The wearer of a prosthetic hand reads its state from a small round panel behind a window in the forearm socket, and presses a button in the panel's middle. The panel is a circuit board, 26 mm in diameter and 1.6 mm thick. Lamps, button, charging receptacle and lead are all on its front, which must stay open.

A holder is needed to carry the board from the socket's three M2 screw points. From the board's centre these lie 24 mm out at 0° and 180°, and 20 mm out at 88°. The load is a thumb's push on the button. Fifty are made a year.

A push on the button must not bend the board, so the holder supports it from behind with a closed floor, 2 mm thick. All parts are on the board's front, and the floor needs no openings.

A rim centres the board in a seat of 26.4 mm diameter, 0.2 mm clear all round. It is 1.6 mm thick and rises 1.4 mm above the floor, so the 1.6 mm board stands 0.2 mm proud and the rim can't hold it off the window's frame. The board is glued in.

Three ears reach the screw points. Each starts 22 mm wide at the centre and narrows to a 6.1 mm round end, so it is deepest in plan where bending is greatest. The 2.4 mm holes give the M2 screws some freedom in a hand-laminated socket.

Every surface rises straight from a flat base. It prints in PETG without support.

CAD program (CadQuery, mm):

```python
"""Indicator holder."""

import cadquery as cq

SEAT_PLAY = 0.2
BOARD_T = 1.6
INDICATOR_D = 26
HOLDER_T = 2
HOLDER_EARS = ((0, 24), (88, 20), (180, 24))

part = cq.Workplane("XY").circle(INDICATOR_D / 2 + 1.8).extrude(HOLDER_T + 1.4)

for angle, radius in HOLDER_EARS:
    ear = (
        cq.Workplane("XY")
        .polyline([(0, -11), (radius, -3), (radius, 3), (0, 11)])
        .close()
        .extrude(HOLDER_T)
        .union(cq.Workplane("XY").center(radius, 0).circle(3.05).extrude(HOLDER_T))
        .cut(cq.Workplane("XY").center(radius, 0).circle(1.2).extrude(HOLDER_T))
    )
    part = part.union(ear.rotate((0, 0, 0), (0, 0, 1), angle))

result = part.cut(
    cq.Workplane("XY")
    .workplane(offset=HOLDER_T)
    .circle(INDICATOR_D / 2 + SEAT_PLAY)
    .extrude(BOARD_T)
)
```
